A benchtop chiller, 33 kg when filled, needs a floor that carries its compressor. Positions in mm: x from the cabinet's middle, y back from its front, z up from the bench.

- The underside lies at z = 41.2, against flanges of the side panels. These have plain holes for M4 screws from below at (±128, 95).
- Room: x = ±138.8, y = 10.5 to 382.5.
- Below: two rubber feet on M6 screws at (±115, 28), two castors with M6 stems at (±108, 355). When the chiller is tipped back to empty it, the castors carry everything.
- Above: a 10.8 kg compressor, its M6 bolts coming from above at (±82.5, 84) and (±82.5, 186).
- Parts with M4 threads stand on top: front rails (±124, 58), fan shroud (-60, 311) and (50, 311), rear panel (±60, 373.8). The rails need a flat floor out to x = ±134.5.
- Drips of water and glycol occur.
- 1,500 a year.

The floor must pass the weight of the compressor and cabinet to four points near its corners. With the chiller tipped back, each castor pushes up with 33 × 9.81 / 2 = 162 N.

I use galvanised steel, because drips reach it, laser cut and bent from 1.9 mm sheet. A flat sheet would sag between feet and castors, so both long edges are bent up into 18 mm rims. They raise the second moment of area from about 160 to 5,900 mm⁴.

The pan is 277 mm wide, which leaves 0.3 mm to each side panel. Its bends start at x = ±134.7, so the rails stand on flat metal.

The sheet would hold less than two turns of an M6 thread. Feet, castors and compressor therefore get 8.7 mm holes for pressed-in nuts, and the side panels 5.4 mm holes for M4 nuts. The other six holes are 4.5 mm, since the threads are in the parts above.

The part in CadQuery (millimetres):

```python
"""Base."""

import cadquery as cq

LEFT, RIGHT = -1, 1
T, BASE_T = 1.21, 1.9  # 18 and 14 gauge
DEPTH = 385
BOTTOM = 40
REAR_Y = DEPTH - T
BASE_Z, BASE_HALF, BASE_Y, BASE_RIM = BOTTOM + T, 138.5, (12, 381), 18
FLOOR = BASE_Z + BASE_T
FOOT_X = 115
FOOT_Y = 28
CASTOR_X = 108
CASTOR_Y = 355
SHROUD_Y = 298
COMPRESSOR_AT = (0, 135)
MOUNTS = (165, 102)


def corners(size, at=(0, 0)):
    return [(at[0] + i * size[0] / 2, at[1] + j * size[1] / 2) for i in (-1, 1) for j in (-1, 1)]


FIX_X = 128
TOP_FIX_Y = 58
BOTTOM_FIX_Y = 95
CLINCH = 5.4
CLINCH_M6 = 8.7
CLEAR = 4.5
RAIL_FIX_X = 124  # the heads clear the sides' flanges
SHROUD_FIX = [(x, SHROUD_Y + 13) for x in (-60, 50)]
REAR_FIX = [(x, REAR_Y - 10) for x in (-60, 60)]
RAIL_FIX = [(s * RAIL_FIX_X, TOP_FIX_Y) for s in (LEFT, RIGHT)]
SIDE_FIX = [(s * FIX_X, BOTTOM_FIX_Y) for s in (LEFT, RIGHT)]
FEET = [(s * FOOT_X, FOOT_Y) for s in (LEFT, RIGHT)]
CASTORS = [(s * CASTOR_X, CASTOR_Y) for s in (LEFT, RIGHT)]
MOUNT_SITES = corners(MOUNTS, COMPRESSOR_AT)

length = BASE_Y[1] - BASE_Y[0]
mid_y = (BASE_Y[0] + BASE_Y[1]) / 2

# The space between the rims, open at the top and both ends
trough = (
    cq.Workplane("XY", origin=(0, mid_y, FLOOR))
    .box(2 * (BASE_HALF - BASE_T), length + 2, BASE_RIM, centered=(True, True, False))
    .edges("|Y and <Z")
    .fillet(BASE_T)
)

base = (
    cq.Workplane("XY", origin=(0, mid_y, BASE_Z))
    .box(2 * BASE_HALF, length, BASE_RIM, centered=(True, True, False))
    .edges("|Y and <Z")
    .fillet(2 * BASE_T)
    .cut(trough)
)

base = (
    base.copyWorkplane(cq.Workplane("XY", origin=(0, 0, FLOOR)))
    .pushPoints(FEET + CASTORS + MOUNT_SITES)
    .hole(CLINCH_M6)
    .pushPoints(REAR_FIX + SHROUD_FIX + RAIL_FIX)
    .hole(CLEAR)
    .pushPoints(SIDE_FIX)
    .hole(CLINCH)
)

result = base
```
